- Infrared signals from a hand grip must reach a receiver inside an underwater housing. This part lets them through the wall.
- Datum: the wall's flat outer face, 21 mm across; depths are inward.
- Hole: 9.2 mm, through a wall 13.8 mm thick. Its mouth is 12 mm wide to a depth of 3.5 mm, with a sloped entry 13.4 mm wide, for an 8.8 × 1.9 sealing ring.
- The receiver's face lies on the hole's axis at depth 25.5.
- The light arrives through water, 42° off the axis.
- Pressure: 7.5 bar from outside. In air the part must not fall out.
- Sea water and sun outside, dry air inside.
- 1,500 a year.

A plain disc would let the slanting ray hit the side of the hole, so this part is a light pipe. It is turned from clear polycarbonate and polished.

At the flat outer face the ray bends from 42° to about 34° off the axis. It then meets the shank's side at 56°. Polycarbonate against air reflects everything beyond 39°, so the ray is passed on down the pipe. This needs air round the shank: the 9 mm shank stands free in the 9.2 mm hole, and the ring keeps water at the mouth. The shank ends at depth 24.5, 1 mm from the receiver.

The ring has (12 − 9)/2 = 1.5 mm of room, a 21% squeeze. Water pushes in with 113 mm² × 0.75 MPa = 85 N, which a head 16 mm wide and 3 mm thick carries on the wall's face.

In air a clip in an 8 mm groove, just behind the wall, is enough. The inner end is tapered over 1 mm so that the ring starts easily on the shank.

The part in CadQuery (millimetres):

```python
"""Sensor window. A light pipe. The sender's ray comes in 42 degrees off the axis and meets the polished shank, which stands in air, at 56: it is reflected on to the receiver."""

import cadquery as cq

SHAFT_LEAD = 1
WINDOW_HEAD = (16, 3)
WINDOW_D = 9
WINDOW_L = 24.5
WINDOW_GROOVE = (8, 14.3, 15.35)


def turned(profile):
    """A solid of revolution about z from (radius, z) corners."""
    return cq.Workplane("XZ").polyline(profile).close().revolve(360, (0, 0), (0, 1))


(d, high), (groove, z0, z1), r = WINDOW_HEAD, WINDOW_GROOVE, WINDOW_D / 2

result = turned([(0, high), (d / 2 - 0.5, high), (d / 2, high - 0.5), (d / 2, 0), (r, 0), (r, -z0), (groove / 2, -z0), (groove / 2, -z1), (r, -z1),
                 (r, SHAFT_LEAD - WINDOW_L), (r - 0.5, -WINDOW_L), (0, -WINDOW_L)])
```
